Cover the electronics in the middle of a small drone from above. Heights are from the floor; x runs along one motor arm.

The frame's ring, radius 16.5 mm outside and 15.35 inside, has its top at z 18.7. Four arms, 4.4 mm wide and 5.6 at radius 27, leave it at 0° and every 90°, each with two 0.5 mm leads running above it, up to z 20.2. They end at motor cups 7.8 mm across, at radius 33.5. On the diagonals, two 0.5 mm wires come in over the ring. Two 1.4 mm screws rise at radius 18.4, −59° and 121°, tips at z 22.8.

The circuit board, radius 14.8, has its top at z 17.5. A charging plug at (0, −12.6) pushes it up with 35 N, which the cover must resist. A 3 mm lamp stands in the centre up to z 27.4, and an infrared receiver at (0, 4.2) looks up through the cover. Propellers pass overhead from z 27.5. The board needs air. Annual need: 200,000.

The receiver has to see through this part, so it is moulded in smoked polycarbonate that passes infrared. The top is at z 26.6, below the level of the blades, with walls of 1.1 mm.

Four lids grow from the round body and close the arms over the motor leads. Their ends are hollowed to fit round the cups with 0.25 mm of play, so the cups locate the cover along x and keep it from turning. Along y the lips that hold the board touch the inside of the ring first, after 0.15 mm. Notches 4 mm wide and 1.2 high let the diagonal wires in.

Against the plug's push, four lips reach down to the board's edge, two of them beside the plug. Each bears on about 1 mm², so two sharing 35 N see 17.5 MPa. The load goes on into two ears, 4.2 mm high, with 1.2 mm pilots that give the screws two diameters of full thread.

Twelve curved slots, 1.1 mm wide, let air in, and the lamp stands in a 3.5 mm hole. All of them open upward, so the mould needs no slides.

The part in build123d (millimetres):

```python
"""Pod cover."""

from build123d import *

ROTOR_R = 33.5  # rotor axes from the middle
ROTOR_ANGLES = (45, 135, 225, 315)
POD_TURN = ROTOR_ANGLES[0]  # x here lies along the first motor arm, 45 degrees round from the drone's own x
PILOT_D = 1.1
DECK_Z = 18.7
POD_R, POD_IN = 16.5, 15.35
ARM_W = 4.4
SWELL_R, SWELL_D, SWELL_H = 27, 5.6, 2.5  # arm and lid swell where the lid's end bears on the arm
CUP_R = 3.9
EAR_R, EAR_ANGLES, EAR_D = 18.4, (-59, 121), 3.4  # pod screws, in the pod's own frame
COVER_TOP, COVER_FLAT, COVER_FOOT, COVER_STEP, COVER_ARC = 26.6, 9, 15.8, 22.9, 9
COVER_WALL, COVER_EDGE = 1.1, 0.4
VENT_ROWS = ((10.7, 40, 30), (13.5, 26, 0))  # radius, arc, first angle; six in a row
VENT_W = 1.1
LAMP_HOLE = 3.5
LID_TOP, LID_NOSE_R, LID_NOSE_TOP = 23.6, 14.5, 24.3  # the lids over the motor arms
WIRE_NOTCH_W, WIRE_NOTCH_H = 4.6, 1.2
COVER_EAR_H = COVER_STEP - DECK_Z
HOLDER_IN, HOLDER_ANGLES, HOLDER_ARC = 14.2, (79, 94.5, 259, 274.5), 6.5  # hold the board down against the push of the plug
CUP_PLAY = 0.25  # between each lid and its cup
BOARD_T = 0.8
BOARD_Z = 16.7
BOARD_TOP = BOARD_Z + BOARD_T
UP = (Align.CENTER, Align.CENTER, Align.MIN)


def section(points, plane=Plane.XZ):
    """A closed outline. A point with a third number is reached along an arc of that radius, clockwise if positive."""
    with BuildSketch(plane) as sketch:
        with BuildLine():
            for a, b in zip(points, points[1:] + points[:1]):
                if len(b) > 2:
                    RadiusArc(a[:2], b[:2], b[2])
                else:
                    Line(a[:2], b)
        make_face()
    return sketch.sketch


def ears():
    """The two lugs outside the pod wall that the pod screws bite into."""
    with BuildSketch() as lugs:
        with PolarLocations(EAR_R, 2, EAR_ANGLES[0]):
            Circle(EAR_D / 2)
            Rectangle(EAR_R - POD_R + 0.6, EAR_D, align=(Align.MAX, Align.CENTER))
    return lugs.sketch


def cover_room():
    """The inside of the pod cover and of its four lids, with the notches for the sensor wires."""
    with BuildPart() as room:
        revolve(section([(0, DECK_Z), (0, COVER_TOP - COVER_WALL), (COVER_FLAT, COVER_TOP - COVER_WALL), (POD_R - COVER_WALL - 0.15, COVER_STEP - COVER_WALL, COVER_ARC - COVER_WALL),
                         (POD_R - COVER_WALL, DECK_Z)]), Axis.Z)
        half, roof = ARM_W / 2 - COVER_WALL, LID_TOP - COVER_WALL
        for angle in (0, 90):
            extrude(section([(-half, DECK_Z), (half, DECK_Z), (half - 0.1, roof), (0.1 - half, roof)], Plane.YZ.rotated((0, 0, angle))), ROTOR_R, both=True)
        with Locations((0, 0, DECK_Z)), PolarLocations(POD_R - 0.5, 4, 45):
            Box(2.4, WIRE_NOTCH_W - 0.6, WIRE_NOTCH_H, align=UP)
    return room.part


def arm_lid():
    half, end = ARM_W / 2, ROTOR_R - CUP_R + 0.25
    with BuildPart() as lid:
        extrude(section([(LID_NOSE_R, DECK_Z), (LID_NOSE_R, LID_NOSE_TOP), (POD_R - 0.7, LID_NOSE_TOP), (POD_R + 2, LID_TOP), (end - 0.1, LID_TOP), (end, DECK_Z)]), half, both=True)
        extrude(section([(-half, DECK_Z), (half, DECK_Z), (half - 0.12, LID_NOSE_TOP), (0.12 - half, LID_NOSE_TOP)], Plane.YZ), ROTOR_R, dir=(1, 0, 0), mode=Mode.INTERSECT)
        fillet(lid.edges().filter_by(lambda edge: edge.center().Z >= LID_TOP - 0.01 and abs(edge.center().Y) > 1), COVER_EDGE)
        with Locations((SWELL_R, 0, DECK_Z)):
            Cone(SWELL_D / 2, half + 0.15, SWELL_H, align=UP)
        with Locations((ROTOR_R, 0, DECK_Z)):
            Cone(CUP_R + CUP_PLAY, CUP_R + CUP_PLAY + 0.1, LID_NOSE_TOP - DECK_Z, align=UP, mode=Mode.SUBTRACT)  # the cups locate the cover along x and keep it from turning
    return lid.part


with BuildPart() as cover:
    revolve(section([(0, DECK_Z), (0, COVER_TOP), (COVER_FLAT, COVER_TOP), (COVER_FOOT, COVER_STEP, COVER_ARC), (POD_R - 0.1 - COVER_EDGE, COVER_STEP),
                     (POD_R - 0.1, COVER_STEP - COVER_EDGE, COVER_EDGE), (POD_R, DECK_Z)]), Axis.Z)
    with PolarLocations(0, 4):
        add(arm_lid())
    extrude(Pos(0, 0, DECK_Z) * ears(), COVER_EAR_H, taper=1)
    add(cover_room(), mode=Mode.SUBTRACT)
    holder = [(HOLDER_IN, BOARD_TOP), (POD_IN - 0.2, BOARD_TOP), (POD_IN - 0.15, DECK_Z), (POD_IN + 0.3, DECK_Z), (POD_IN + 0.3, COVER_STEP - 0.4), (HOLDER_IN - 0.1, COVER_STEP + 0.4)]
    for angle in HOLDER_ANGLES:
        revolve(section(holder, Plane.XZ.rotated((0, 0, angle))), Axis.Z, HOLDER_ARC)
    with Locations((0, 0, DECK_Z)), PolarLocations(EAR_R, 2, EAR_ANGLES[0]):
        Cylinder(PILOT_D / 2 + 0.05, COVER_EAR_H, align=UP, mode=Mode.SUBTRACT)
    with BuildSketch(Plane.XY.offset(COVER_TOP)):
        Circle(LAMP_HOLE / 2)
        for r, arc, first in VENT_ROWS:
            with BuildLine(mode=Mode.PRIVATE) as middle:
                CenterArc((0, 0), r, -arc / 2, arc)
            with PolarLocations(0, 6, first - POD_TURN):
                SlotArc(middle.edges()[0], VENT_W)
    extrude(amount=COVER_STEP - COVER_TOP - 0.5, mode=Mode.SUBTRACT)

result = cover.part
```
